This is the separating surface of a vibrating screen: media fall through, workpieces travel along it. Datum: y = 0 at the trough's front plate, x = 0 in the middle.

- Media up to 15 mm; workpieces 30 mm or more, which must not be nicked. 40 kg at once, hopping at 2.7 g.
- It lies on ledges from x = ±238 to the side faces at ±261. A stop ends at y 11 in front; the rear face is at y 1296.
- Below, a bank's top edge runs from (0, 31) to (238, 231). No media may fall ahead of it.
- Ten steel cross ribs, placed to suit the openings, hold it up from below by four 3.5 mm screws each. Each rib ends in flat shoes, 3 mm thick and 30 mm long, reaching from x = 231 to 257. These must lie flush with the underside.
- Water at 35 °C, shop at 20 °C.
- 60 a year, exchanged by hand.

Workpieces land on this surface all day, so it is UHMW-PE: tough, slippery and softer than they are. The ribs give the stiffness, so 10 mm is enough to hold their screws in 8.5 mm deep pilot holes.

Holes of 22 mm pass 15 mm media and hold back 30 mm workpieces. Staggered at 33.5 x 30 mm, they keep at least 11.5 mm of plastic between them. There are 459, about 27% of the area. In front they end along a 20 degree diagonal, behind the bank's edge.

The deck is 1,280 mm long and grows 1,280 x 0.0002 x 15 = 3.8 mm in warm water; 5 mm is free at the rear. Each side has 4 mm.

Pockets 3 mm deep take the shoes. They are 44 mm long, so that the cutter's 7 mm corner radii clear a square 30 mm shoe. A router cuts everything from plate, and smaller holes on the same centres need only another program.

The model, in CadQuery:

```python
"""Deck."""

import math
import cadquery as cq


def tan(degrees):
    return math.tan(math.radians(degrees))


SHEET = 3
LINING = 4
BOX_X = 268
BOX_LENGTH = 1300
INNER_X = BOX_X - SHEET
LINED_X = INNER_X - LINING
WAIST_X = 245
WAIST_INNER_X = WAIST_X - SHEET
DECK_THICK, DECK_FROM, DECK_CORNER = 10, 11, 3
DECK_PLAY = 4  # at each side, for the welded box, its coat and warm water
DECK_WIDTH = 2 * (LINED_X - DECK_PLAY)
GROWTH = 5  # room for the polyethylene to lengthen in warm water
DECK_TO = BOX_LENGTH - LINING - GROWTH
HOLE_D, HOLE_PITCH, HOLES_ACROSS = 22, 33.5, 14
ROW_PITCH, FIRST_ROW_Y, ROWS, BLANK_ROWS = 30, 112, 39, (9, 19, 29)
HOLES_END_Y, HOLES_END_ANGLE = 161, 20  # the diagonal at which the holes end, behind the deflector's top edge
RIB_REACH = 17.5  # from the middle of a rib's web to its flange's edge, which lies on the line of a row of holes
FIRST_RIB_Y, RIB_ROWS, TURNED_RIB_ROWS = 42, (1, 5, 9, 13, 19, 23, 29, 33, 39), (5, 13, 23, 33)  # a turned rib has its web behind the row
SHOE_THICK = 3
SHOE_LENGTH = 30
SHOE_POCKET_R = 7
SHOE_X = WAIST_INNER_X - LINING - DECK_PLAY
RIB_END_X = SHOE_X - SHOE_THICK
RIB_SCREW_PILOT = 2.5
RIB_SCREW_DEPTH = 8.5
RIB_SCREW_COUNT, RIB_SCREW_PITCH, RIB_SCREW_Y = 4, 3 * HOLE_PITCH, 10


def deck_holes():
    """Staggered rows in four fields, blank ahead of the deflector."""
    holes = []
    for row in range(ROWS):
        count, y = HOLES_ACROSS - row % 2, FIRST_ROW_Y + row * ROW_PITCH
        xs = [(k - (count - 1) / 2) * HOLE_PITCH for k in range(count)]
        holes += [(x, y) for x in xs if row not in BLANK_ROWS and y > HOLES_END_Y + x * tan(HOLES_END_ANGLE)]
    return holes


# each rib's y, and its direction: -1 where it is turned
DECK_RIBS = [(FIRST_RIB_Y, 1)]
for row in RIB_ROWS:
    way = -1 if row in TURNED_RIB_ROWS else 1
    DECK_RIBS.append((FIRST_ROW_Y + row * ROW_PITCH - way * RIB_REACH, way))
RIB_SHOES = [(side * DECK_WIDTH / 2, y) for y, way in DECK_RIBS for side in (1, -1)]
RIB_SCREWS = [((k - (RIB_SCREW_COUNT - 1) / 2) * RIB_SCREW_PITCH, y + way * RIB_SCREW_Y)
              for y, way in DECK_RIBS for k in range(RIB_SCREW_COUNT)]

shoe_pockets = (
    cq.Workplane("XY")
    .pushPoints(RIB_SHOES)
    .box(DECK_WIDTH - 2 * RIB_END_X, SHOE_LENGTH + 2 * SHOE_POCKET_R, SHOE_THICK, centered=(True, True, False))
    .edges("|Z")
    .fillet(SHOE_POCKET_R)
)

deck = (
    cq.Workplane("XY")
    .moveTo(0, (DECK_FROM + DECK_TO) / 2)
    .rect(DECK_WIDTH, DECK_TO - DECK_FROM)
    .extrude(DECK_THICK)
    .edges("|Z")
    .fillet(DECK_CORNER)
    .pushPoints(deck_holes())
    .circle(HOLE_D / 2)
    .cutBlind(DECK_THICK)
    .cut(shoe_pockets)
    .pushPoints(RIB_SCREWS)
    .circle(RIB_SCREW_PILOT / 2)
    .cutBlind(RIB_SCREW_DEPTH)
)

result = deck
```
